The left side of a tyre changer's cabinet stays open for fitting the gearbox and reaching nuts, and needs a cover that one person can take off. The cabinet is 855 mm deep. Its wall runs from 24 to 405 mm above the floor and turns in 35 mm at front and back, with bends that take up the first 6 mm at each corner. Four M5 rivet nuts sit in these returns, 20 and 835 mm from the front and 60 and 350 mm above the floor; their heads stand 1 mm proud. Between the returns, the deck's skirt hangs 3 mm inside the wall's left face, down to 381 mm above the floor. The cabinet's floor plate lies 20 to 24 mm above the floor, and its left edge stops 50 mm short of that face, up to 820 mm from the front. The cover carries no load, but it must keep out hands and most of the splashes and grit. The wall is folded, so the nuts may be a little out of place. 600 a year.

With no load to carry, the cover is a 2 mm sheet of S235, laser cut, folded once along the bottom and powder coated. It weighs about 5.7 kg, which one person holds easily while starting a screw.

It is 843 mm long, so it ends where the corner bends begin and lies over the flat of the returns only. At 381 mm its flat is as high as the wall. It rests on the four rivet heads, which leaves a gap of 1 mm along the returns and 4 mm to the deck's skirt.

A flat sheet alone doesn't close the bottom. It leaves a slot 51 mm wide to the floor plate, and fingers can reach it through the 24 mm underneath. So the sheet turns in there with a lip 51 mm deep over all, from 6 to 815 mm from the front. The bend starts at the wall's lower edge and takes up 4 mm, which puts the lip's underside 20 mm above the floor, level with the floor plate's. The lip passes under the front return and ends 2 mm short of the floor plate's left edge, and 5 mm short of the part that reaches out at the back. Behind the lip the sheet ends at 24 mm, so the fold needs no relief cut.

The holes are 6.6 mm for M5 screws. That gives 0.8 mm in every direction, which takes up the error of the folded wall without slots. Corners are rounded to 4 mm for the fitter's hands.

The part in FreeCAD (millimetres):

```python
"""Side cover."""

import math

import FreeCAD as App
import Part
from FreeCAD import Vector

CLEAR = {3: 3.4, 4: 4.5, 5: 5.5, 6: 6.6, 8: 9, 10: 11}  # clearance holes by thread
CAB_D = 855
DECK_Z = 417
FOOT_H = 20
FLOOR_T = 4
WALL_T = 3
WALL_R = 3
WALL_Z0 = FOOT_H + FLOOR_T
WALL_Z1 = DECK_Z - 12
COVER_T, COVER_SCREWS = 2, [(y, z) for y in (20, CAB_D - 20) for z in (60, 350)]
LIP_X, LIP_Y1, LIP_R = 49, 815, 2  # ends short of the floor plate; inside radius of the bend

edge = WALL_T + WALL_R
cover = Part.makeBox(
    COVER_T, CAB_D - 2 * edge, WALL_Z1 - WALL_Z0, Vector(-COVER_T, edge, WALL_Z0)
)
corners = []  # the lip's bend runs on from the fourth corner
for e in cover.Edges:
    c = e.CenterOfMass
    if abs(c.x + COVER_T / 2) < 0.01 and (c.y > edge + 1 or c.z > WALL_Z0 + 1):
        corners.append(e)
cover = cover.makeFillet(4, corners)

# closes the bottom, level with the floor plate's underside
p1 = Vector(LIP_X, edge, FOOT_H + COVER_T)
p2 = Vector(LIP_X, edge, FOOT_H)
p3 = Vector(LIP_R, edge, FOOT_H)
p4 = Vector(-COVER_T, edge, WALL_Z0)
p5 = Vector(0, edge, WALL_Z0)
p6 = Vector(LIP_R, edge, FOOT_H + COVER_T)
bend_centre = Vector(LIP_R, edge, WALL_Z0)
bend_dir = Vector(-math.sqrt(0.5), 0, -math.sqrt(0.5))
profile = Part.Wire([
    Part.LineSegment(p1, p2).toShape(),
    Part.LineSegment(p2, p3).toShape(),
    Part.Arc(p3, bend_centre + bend_dir * (LIP_R + COVER_T), p4).toShape(),
    Part.LineSegment(p4, p5).toShape(),
    Part.Arc(p5, bend_centre + bend_dir * LIP_R, p6).toShape(),
    Part.LineSegment(p6, p1).toShape(),
])
lip = Part.Face(profile).extrude(Vector(0, LIP_Y1 - edge, 0))
corners = []
for e in lip.Edges:
    c = e.CenterOfMass
    if abs(c.x - LIP_X) < 0.01 and abs(c.z - FOOT_H - COVER_T / 2) < 0.01:
        corners.append(e)
lip = lip.makeFillet(4, corners)

screw_holes = [
    # wide, for M5 screws in a folded wall
    Part.makeCylinder(CLEAR[6] / 2, COVER_T, Vector(-COVER_T, y, z), Vector(1, 0, 0))
    for y, z in COVER_SCREWS
]

result = cover.fuse(lip).cut(screw_holes).removeSplitter()
Part.show(result)
```
